Needed: 500 a year of the piece that hangs a finger holder under a slotted arm. Datum: z = 0 at the arm's underside, x = 0 at the holder's upright inner face, x outward.

- Arm: two M4 screws at x = 2.5, y = ±5, reaching 7.2 mm below z = 0. A groove 3 mm wide and 2.2 mm deep runs along y = 0; over the whole slide it is free from x = -0.5 to 12.5, with half-round ends. The part must stay radial while its screws are slack.
- Holder: 31 mm wide, bottom at z = -49. Two M3 screws at y = ±8.5, z = -15.3, through a 4 mm lug whose top is at z = -10.3.
- Two holder ears reach back to x = -5.5 over the lowest 8.3 mm, 23.2 mm apart, with 1.6 mm fillets where they meet the holder's inner face.
- A screwdriver passes at x = 19; stay inside x = 16.
- Slid fully in, x = 0 is 29 mm from the hand's axis, and equal parts stand 72° either side.
- Knock: 200 N at the holder's bottom, x = 29.5, from below, outside or sideways.

An L does the job: a head under the arm and a leg behind the holder. The worst bending is the inward knock. At the M3 holes the lever is 33.7 mm, giving 6.7 N m on a net section 25 mm wide and 6 mm thick: 45 MPa, well inside 6061. Slid fully in, the 6 mm leg still clears its neighbours by almost 3 mm.

The head is 19 mm deep and 10 mm high, which keeps it 0.3 mm above the lug and clear of the screwdriver. Both M4 screws get 7.2 mm of thread.

A 2.96 mm key, 12 mm long, stands on top and holds the part within about a quarter of a degree. At the bottom the leg narrows to a 23 mm tongue between the ears, with 0.1 mm a side, so the holder cannot turn on its screws.

Features lie on all six sides, so it is milled from flat bar. Tapped holes in the head's flanks and a blind hole in each leg edge are spare.

The part in OpenSCAD (millimetres):

```openscad
// Bracket. z = 0 lies on the arm's underside, x = 0 is the face that takes the holder.

$fn = 96;

MODULE_W = 31;
MODULE_H = 49;  // arm's underside to the holder's bottom
LEAD = 0.3;  // lead-in round the top of the guide
KEY_PLAY = 0.04;  // the guide in its groove, both sides together
PITCH = 0.7;  // of the M4 thread
LUG_SCREW_Y = 8.5;
LUG_SCREW_DROP = 15.3;
LEG_T = 6;
HEAD_D = 19;
HEAD_H = 10;
HEAD_BEVEL = 4;
HEAD_ROUND = 3;
BRACKET_CHAMFER = 0.8;
TONGUE_W = 23;
TONGUE_H = 8.5;
TONGUE_CHAMFER = 1.5;
MOUNT_PITCH = 10;
MOUNT_X = 2.5;
// a key on the top, which keeps the module radial while its screws are slack
GUIDE_X = 6;
GUIDE_L = 12;
GUIDE_H = 2;
GUIDE_R = 1.2;
SIDE_DROP = 4.7;
SIDE_THREAD = 5;
// a spare blind hole in each edge of the leg
SENSOR_X = -3;
SENSOR_DROP = 31;
SENSOR_D = 2.5;
SENSOR_DEPTH = 5;
GROOVE_W = 3;
eps = 0.01;

// The room of a blind hole below z = 0, with the drill's point.
module drilled(d, depth) {
    rotate_extrude()
        polygon([[0, eps], [0, -depth - 0.3 * d], [d / 2, -depth], [d / 2, eps]]);
}

// The room of a blind tapped hole below z = 0: the thread, and its core hole two pitches deeper.
module tapped(d, thread) {
    drilled(d - PITCH, thread + 2 * PITCH);
    translate([0, 0, -thread]) cylinder(d = d, h = thread + eps);
}

module guide_outline(inset = 0) {
    translate([GUIDE_X, 0])
        offset(r = GUIDE_R - inset)
            square([GUIDE_L - 2 * GUIDE_R, GROOVE_W - KEY_PLAY - 2 * GUIDE_R], center = true);
}

module guide() {
    translate([0, 0, -eps]) hull() {
        linear_extrude(GUIDE_H - LEAD + eps) guide_outline();
        linear_extrude(GUIDE_H + eps) guide_outline(LEAD);
    }
}

module tongue_outline() {
    y = TONGUE_W / 2;
    c = TONGUE_CHAMFER;
    // runs past the leg's back
    polygon([[-LEG_T - 1, -y], [-c, -y], [0, c - y], [0, y - c], [-c, y], [-LEG_T - 1, y]]);
}

// The leg seen from its side, its front face set back by inset.
module leg_outline(inset = 0) {
    polygon(concat(
        [[-LEG_T, -MODULE_H], [-inset, -MODULE_H], [-inset, 0]],
        [for (a = [90 : 3.75 : 180])
            [HEAD_ROUND - LEG_T + HEAD_ROUND * cos(a), HEAD_ROUND * sin(a) - HEAD_ROUND]]
    ));
}

// The head seen from its side, its underside, bevel and front set back by inset.
module head_outline(inset = 0) {
    back = HEAD_ROUND - LEG_T;
    front = HEAD_D - LEG_T;
    k = inset * tan(22.5);
    polygon([
        [back, 0],
        [back, inset - HEAD_H],
        [front - HEAD_BEVEL - k, inset - HEAD_H],
        [front - inset, HEAD_BEVEL - HEAD_H + k],
        [front - inset, 0]
    ]);
}

// Extrudes a side view across the bracket.
module across(width) {
    rotate([90, 0, 0]) linear_extrude(width, center = true) children();
}

module body() {
    hull() {
        across(MODULE_W - 2 * BRACKET_CHAMFER) leg_outline();
        across(MODULE_W) leg_outline(BRACKET_CHAMFER);
    }
    hull() {
        across(MODULE_W - 2 * BRACKET_CHAMFER) head_outline();
        across(MODULE_W) head_outline(BRACKET_CHAMFER);
    }
}

module bracket() {
    difference() {
        union() {
            body();
            guide();
        }

        // chamfers along the leg's back
        for (side = [-1, 1])
            translate([-LEG_T, side * MODULE_W / 2, -MODULE_H - eps])
                cylinder(r = BRACKET_CHAMFER, h = MODULE_H + 2 * eps, $fn = 4);

        // shoulders round the tongue
        translate([0, 0, -MODULE_H - eps])
            linear_extrude(TONGUE_H + eps)
                difference() {
                    square([2 * HEAD_D, MODULE_W + 2], center = true);
                    tongue_outline();
                }

        // mounting holes
        for (y = [-MOUNT_PITCH / 2, MOUNT_PITCH / 2])
            translate([MOUNT_X, y, -HEAD_H - eps])
                cylinder(d = 4, h = HEAD_H + 2 * eps);

        // blind holes in the flanks
        for (side = [-1, 1]) {
            for (x = [-MOUNT_PITCH / 2, MOUNT_PITCH / 2])
                translate([MOUNT_X + x, side * MODULE_W / 2, -SIDE_DROP])
                    rotate([-side * 90, 0, 0]) tapped(4, SIDE_THREAD);
            translate([SENSOR_X, side * MODULE_W / 2, -SENSOR_DROP])
                rotate([-side * 90, 0, 0]) drilled(SENSOR_D, SENSOR_DEPTH);
        }

        // lug screws
        for (y = [-LUG_SCREW_Y, LUG_SCREW_Y])
            translate([-LEG_T - eps, y, -LUG_SCREW_DROP])
                rotate([0, 90, 0]) cylinder(d = 3, h = LEG_T + 2 * eps);
    }
}

bracket();
```
